This cover closes the middle of a wet-running gear housing and carries the drive motor and its reducer; 300 a year. Take x = 0 at the reducer plate's mounting face, y = 0 at the middle and z = 0 at the cover's joint face. The housing's rim lies at z -0.4: a gasket fills the gap, and a steel shim ring 0.4 mm thick round each M4 screw carries the cover metal to metal. The cover spans x -20 to 70 on a joint 134 mm wide with 11 mm rims. The covers in front and behind stand 1 mm off, and foam 1.5 mm thick, stuck to this cover's ends, seals the seams. M4 screws enter the housing at x -13 and 63, y ±61.5; 3 mm dowels stand at x 0 and 50, y 61.5. The motor, 55 mm across, runs forward from x = 0 with its axis at z 9. The plate takes M5 screws at y ±38, z -7 and 3 mm dowels at y ±38, z -16. Two cable clips need M3 threads at x 28 and 58, y 43.5, facing down at z -2. The last gear meshes with a shaft in the housing, with under 100 N between the teeth.

The loads are small; what matters is where the plate sits, because a gear mesh spans the joint. Cover and plate carrier are therefore one piece. A sand casting in A356 suits 300 a year and gives arch, deck and lugs together.

The arch is 33.5 mm in radius with a 4 mm wall, which leaves 2 mm round the motor. The rims' outer sides have 1.2° of draft. Two lugs hang from the deck to z -21, far enough to hold both the screws and the dowels below them. They are cast with 1.5 mm of stock on the plate's side. Joint face, lug face and dowel holes are milled in one set-up, so the plate is true to the joint.

One housing dowel has a round hole and the other a slot, so the pair locates without binding. The cover screws are sunk 4.5 mm into the 9 mm rim. The two clip bosses taper by 6° a side.

The model, in build123d:

```python
"""Motor holder. Here the plate's mounting face is at x = -20 and the cover's joint face at z = 117; the axes point as in the brief."""

from math import radians, tan
from build123d import *

LENGTH, WIDTH, CORNER_R = 227, 134, 2
END, SIDE = LENGTH / 2, WIDTH / 2
JOINT_Z, DECK_Z = 117, 126
WALL = 5
DRAFT = 1.2
BOSS_DRAFT = 2
CAST_R, BLEND_R, PAD_R = 3, 2, 5  # between walls, at the foot of a boss, at a pad's corners
TUNNEL_R, TUNNEL_END, DECK_EDGE_R = 33.5, -55, 1.5
COVER_WALL, RIM = 4, 11
FRONT_SEAM = 50
REAR_SEAM = -40
HOLDER_X = (REAR_SEAM, FRONT_SEAM)
COVER_SCREW_Y, COVER_SCREW_X, TAIL_SCREW_X = 61.5, (107, 57, 43, -33, -47), -107
COVER_SINK_D, COVER_SCREW_SINK = 7.5, 4.5
COVER_HOLE = 4.3  # ISO 273 fine: wherever a cover settles, its seam's foam is squeezed by 23% or more
TAIL_SINK_D, TAIL_SCREW_SINK = 8.5, 2
COVER_DOWELS = [(x, COVER_SCREW_Y) for x in (30, -20)]
BOARD_Z = 115
SCREW_BOSS_D, SCREW_BOSS_DRAFT = 7.5, 6
CLIP_X = (8, 38)
CLIP_Y = 43.5
SHIELD_Z = 185
MOTOR_X = -20
PLATE_TOP = 116
LUG_Y, LUG_W, LUG_T, LUG_STOCK = 38, 11, 9, 1.5
LUG_FOOT, LUG_TOP, LUG_SCREW_Z, LUG_DOWEL_Z = 96, PLATE_TOP + 0.8, 110, 101
DOWEL_PRESS = 2.98
DOWEL_SLIP = 3.02
DOWEL_SLOT = 1.5  # between the centres of its ends
BOTH = (-1, 1)
CUT = Mode.SUBTRACT
X = Vector(1, 0, 0)
Z = Vector(0, 0, 1)


def holes(d, places, way, depth):
    with Locations([Plane(at, z_dir=way) for at in places]):
        Cylinder(d / 2, depth, align=(Align.CENTER, Align.CENTER, Align.MIN), mode=CUT)


def block(xs, ys, zs, mode=Mode.ADD):
    with Locations((sum(xs) / 2, sum(ys) / 2, sum(zs) / 2)):
        Box(abs(xs[1] - xs[0]), abs(ys[1] - ys[0]), abs(zs[1] - zs[0]), mode=mode)


def blend(part):
    """A cast fillet where the last feature meets the body."""
    fillet(part.edges(Select.NEW), BLEND_R)


def dowel_holes(places, z0, z1):
    """For two dowels in a row along X: a hole for the first, and a slot for the second."""
    with BuildSketch(Plane.XY.offset(z0)) as pair:
        with Locations(places[0]):
            Circle(DOWEL_SLIP / 2)
        with Locations(places[1]):
            SlotCenterToCenter(DOWEL_SLOT, DOWEL_SLIP)
    extrude(pair.sketch, z1 - z0, mode=CUT)


COVER_SCREWS = [(x, s * COVER_SCREW_Y) for x in COVER_SCREW_X for s in BOTH]
TAIL_SCREWS = [(TAIL_SCREW_X, s * COVER_SCREW_Y) for s in BOTH]
LUG_DOWELS = [(s * LUG_Y, LUG_DOWEL_Z) for s in BOTH]
CLIP_SCREWS = [(x, CLIP_Y) for x in CLIP_X]


def cover_form(wall, foot):
    """The deck and motor tunnel of all three covers, down to a height; with a wall, the hollow beneath them."""
    r, lean, below = TUNNEL_R - wall, tan(radians(DRAFT)), JOINT_Z - foot
    with BuildPart() as tunnel:
        with BuildSketch(Plane.YZ.offset(-END)):
            with BuildLine():
                crown = CenterArc((0, DECK_Z), r, BOSS_DRAFT, 180 - 2 * BOSS_DRAFT)
                flare = (crown @ 0).X + ((crown @ 0).Y - JOINT_Z) * tan(radians(BOSS_DRAFT))
                Polyline(crown @ 1, (-flare, JOINT_Z), (flare, JOINT_Z), crown @ 0)
            make_face()
        extrude(amount=LENGTH + 10)
        split(bisect_by=Plane((TUNNEL_END + wall, 0, DECK_Z), z_dir=(1, 0, -lean)))
        fillet([edge for edge in tunnel.faces().sort_by(Axis.X)[0].edges() if edge.center().Z > JOINT_Z + 1], CAST_R + 1)
    with BuildPart() as form:
        block((-END - 10, END + 10), (-WIDTH, WIDTH), (foot, DECK_Z - wall))
        add(tunnel.part)
        deck = form.faces().filter_by(Axis.Z).sort_by(Axis.Z)[-1]
        fillet([edge for edge in deck.edges() if abs(edge.center().Y) < SIDE and abs(edge.center().X) < END], CAST_R + wall)
        length, width, corner, edge_r = (LENGTH - 2 * WALL, WIDTH - 2 * RIM, PAD_R, CAST_R) if wall else (LENGTH, WIDTH, CORNER_R, DECK_EDGE_R)
        with BuildSketch(Plane.XY.offset(foot)):
            RectangleRounded(length + 2 * below * lean, width + 2 * below * lean, corner + below * lean)
        extrude(amount=DECK_Z + TUNNEL_R + 1 - foot, taper=DRAFT, mode=Mode.INTERSECT)
        fillet(form.edges().sort_by_distance((0, SIDE, DECK_Z))[0], edge_r)
    return form.part


def cover_shell(x0, x1, stock=0):
    """A length of the deck as cast, with machining stock on its joint face and seams."""
    form, hollow = cover_form(0, JOINT_Z - stock), cover_form(COVER_WALL, JOINT_Z - stock)
    with BuildPart() as part:
        add(form)
        add(hollow, mode=CUT)
        block((x0 - stock, x1 + stock), (-WIDTH, WIDTH), (0, SHIELD_Z), Mode.INTERSECT)
    return part.part


def cover_screw_holes(x0, x1):
    for places, d, sink in ((COVER_SCREWS, COVER_SINK_D, COVER_SCREW_SINK), (TAIL_SCREWS, TAIL_SINK_D, TAIL_SCREW_SINK)):
        if own := [(x, y, DECK_Z) for x, y in places if x0 < x < x1]:
            with Locations(own):
                CounterBoreHole(COVER_HOLE / 2, d / 2, sink)


def boss(at, foot_d, top_d, height):
    """A cast boss; a negative height hangs down."""
    with Locations(Plane(at, z_dir=(0, 0, height))):
        Cone(foot_d / 2, top_d / 2, abs(height), align=(Align.CENTER, Align.CENTER, Align.MIN))


def screw_boss(at, stock):  # it hangs from the deck
    height, slope = DECK_Z - 1 - BOARD_Z, 2 * tan(radians(SCREW_BOSS_DRAFT))
    boss((*at, DECK_Z - 1), SCREW_BOSS_D + slope * height, SCREW_BOSS_D - slope * stock, -height - stock)


def motor_holder_casting(stock=0):
    shell = cover_shell(*HOLDER_X, stock)
    with BuildPart() as part:
        add(shell)
        with BuildSketch(Plane.XY.offset(LUG_FOOT)):  # lugs that carry the gear plate
            with Locations([(MOTOR_X + (LUG_T - LUG_STOCK) / 2, s * LUG_Y) for s in BOTH]):
                RectangleRounded(LUG_T + LUG_STOCK, LUG_W, BLEND_R)
        extrude(amount=DECK_Z - 1 - LUG_FOOT, taper=-BOSS_DRAFT)
        blend(part)
        for at in CLIP_SCREWS:
            screw_boss(at, stock)
            blend(part)
    return part.part


casting = motor_holder_casting()
with BuildPart() as part:
    add(casting)
    cover_screw_holes(*HOLDER_X)
    # The lugs' milled face, their screws and dowels, the cover's dowels and the clips' screws
    block((MOTOR_X - 10, MOTOR_X), (-LUG_Y - LUG_W, LUG_Y + LUG_W), (LUG_FOOT, LUG_TOP), CUT)
    holes(5, [(MOTOR_X, s * LUG_Y, LUG_SCREW_Z) for s in BOTH], X, LUG_T + 2)
    holes(DOWEL_PRESS, [(MOTOR_X, *at) for at in LUG_DOWELS], X, LUG_T + 2)
    dowel_holes(COVER_DOWELS, JOINT_Z, DECK_Z)
    holes(3, [(*at, BOARD_Z) for at in CLIP_SCREWS], Z, 8)

result = part.part
```
